Two video antennas stand at the tail of a camera drone, where crashes snap anything rigid. This part carries both. Heights are from the ground.

- Two smooth posts, 5.5 mm diameter, 26 mm apart, free from 6.5 to 44 mm high. The part goes on from above before the top plate is fitted.
- The top plate, at 44 mm, has a 12 mm wide notch in the middle, open to the rear.
- Cable plugs end 8.5 mm ahead of the posts.
- Each antenna: a cap 15 mm across and 17 mm long on a rubber-jacketed stem, 4.5 mm across and 26 mm long, then a 1.4 mm cable with a 4 mm plug already fitted.
- One antenna within 30° of upright, the other within 15° of level, both clear of the body and replaceable.
- Nothing above 125 mm. 400 a year.

The holder should fold and spring back, so it is one moulding in TPU. Two 17 mm tall sleeves with 5.35 mm bores grip the posts without screws. A bridge 7.5 mm thick and 12.5 mm high joins them under the top plate.

From it rise two round masts, 9.6 mm thick, in the centre plane. One leans back 26° and passes through the plate's notch; the other leans 81°, 9° from level. The upper antenna's tip ends at 109 mm.

Each mast has a 3.9 mm bore that squeezes the 4.5 mm stem, so the antenna pushes in and pulls out by hand. The mast flares into an 18.5 mm cup that surrounds the lower 8 mm of the cap and leaves 9 mm showing.

The cable's plug cannot pass the bore. A 1.8 mm slit down each mast lets the 1.4 mm cable be laid in from the side.

CAD program (build123d, mm):

```python
"""Antenna holder. Two sleeves on the tail posts, a bridge between them, and for each antenna a slit mast that flares into a cup. The masts fold in a crash, and spring back."""

from build123d import *

BOTTOM_T = 2.5
ARM_T = 5
CLAMP_T = 2.5
Z_BOTTOM = 4
Z_ARM = Z_BOTTOM + BOTTOM_T
Z_MOTOR = Z_ARM + ARM_T
Z_DECK = Z_MOTOR + CLAMP_T
SHORT_POST = 30
POST_D = 5.5
Z_TOP = Z_DECK + SHORT_POST
TAIL_POST = (13, 100)
SLEEVE_D = 9
SLEEVE_BORE = POST_D - 0.15  # the soft sleeves are pushed over the posts by hand, and hold by their grip
HOLDER_Z, HOLDER_H, BRIDGE_H, BRIDGE_T = 27, 17, 12.5, 7.5
ANTENNAS = [((0, 97.8, 40.5), 26, 73), ((0, 101, 37), 81, 68)]  # foot, lean to the rear, length
MAST_D, MAST_BORE, CUP_D, CUP_FLARE = 9.6, 3.9, 18.5, 22
ANTENNA_D = 15
ANTENNA_CAP = 17
ANTENNA_OUT = 9
CUP_BORE, CUP_LEDGE = ANTENNA_D + 0.4, 1.2
SLIT_W, SLITS = 1.8, [(-90, -6), (90, 4)]  # side, and start from the foot: the cable is laid in, as its plug passes no bore
LOW = (Align.CENTER, Align.CENTER, Align.MIN)


def both(*places):
    """Each place and its twin on the other side of the body."""
    return [(side * x, y) for x, y in places for side in (1, -1)]


def turned(profile):
    """A solid of revolution about z from (radius, z) corners."""
    with BuildPart(mode=Mode.PRIVATE) as part:
        with BuildSketch(Plane.XZ):
            with BuildLine():
                Polyline(profile, close=True)
            make_face()
        revolve(axis=Axis.Z)
    return part.part


def mast_tip(foot, lean, length):
    return Pos(foot) * Rot(X=-lean) * Pos(0, 0, length)


def mast_bore(n, beyond=0):
    """The cup and the bore of the n-th mast, up to so far beyond its rim."""
    cup, bore, rim, floor, end = CUP_BORE / 2, MAST_BORE / 2, beyond - ANTENNA_OUT, -ANTENNA_CAP, SLITS[n][1] - ANTENNAS[n][2]
    return mast_tip(*ANTENNAS[n]) * turned([(0, rim), (cup, rim), (cup, floor), (cup - CUP_LEDGE, floor), (cup - CUP_LEDGE, floor - 3), (bore, floor - CUP_FLARE + 4), (bore, end), (0, end)])


def mast_slit(n):
    (side, start), length = SLITS[n], ANTENNAS[n][2]
    with BuildPart(mode=Mode.PRIVATE) as slit:
        with Locations(mast_tip(*ANTENNAS[n]) * Rot(Z=side) * Pos(0, 0, -ANTENNA_OUT)):
            Box(CUP_D / 2 + 0.5, SLIT_W, length - start - ANTENNA_OUT, align=(Align.MIN, Align.CENTER, Align.MAX))
    return slit.part


rim, floor = -ANTENNA_OUT, -ANTENNA_CAP
with BuildPart() as holder:
    with BuildSketch(Plane.XY.offset(HOLDER_Z)):
        with Locations(*both(TAIL_POST)):
            Circle(SLEEVE_D / 2)
    extrude(amount=HOLDER_H)
    with Locations((0, TAIL_POST[1] - SLEEVE_D / 2, HOLDER_Z + HOLDER_H)):
        Box(2 * TAIL_POST[0], BRIDGE_T, BRIDGE_H, align=(Align.CENTER, Align.MIN, Align.MAX))
    for foot, lean, length in ANTENNAS:
        with BuildSketch(Plane(mast_tip(foot, lean, length) * Rot(X=90))):
            with BuildLine():
                Polyline((MAST_D / 2, floor - CUP_FLARE), (MAST_D / 2, -length), (0, -length), (0, rim), (CUP_D / 2, rim), (CUP_D / 2, floor + 1))
                Spline((CUP_D / 2, floor + 1), (MAST_D / 2, floor - CUP_FLARE), tangents=((0, -1), (0, -1)))
            make_face()
        revolve(axis=Axis(mast_tip(foot, lean, length)))
    for n in range(len(ANTENNAS)):
        add([mast_bore(n), mast_slit(n)], mode=Mode.SUBTRACT)
    with Locations(*both(TAIL_POST)):
        Cylinder(SLEEVE_BORE / 2, Z_TOP, align=LOW, mode=Mode.SUBTRACT)

result = holder.part
```
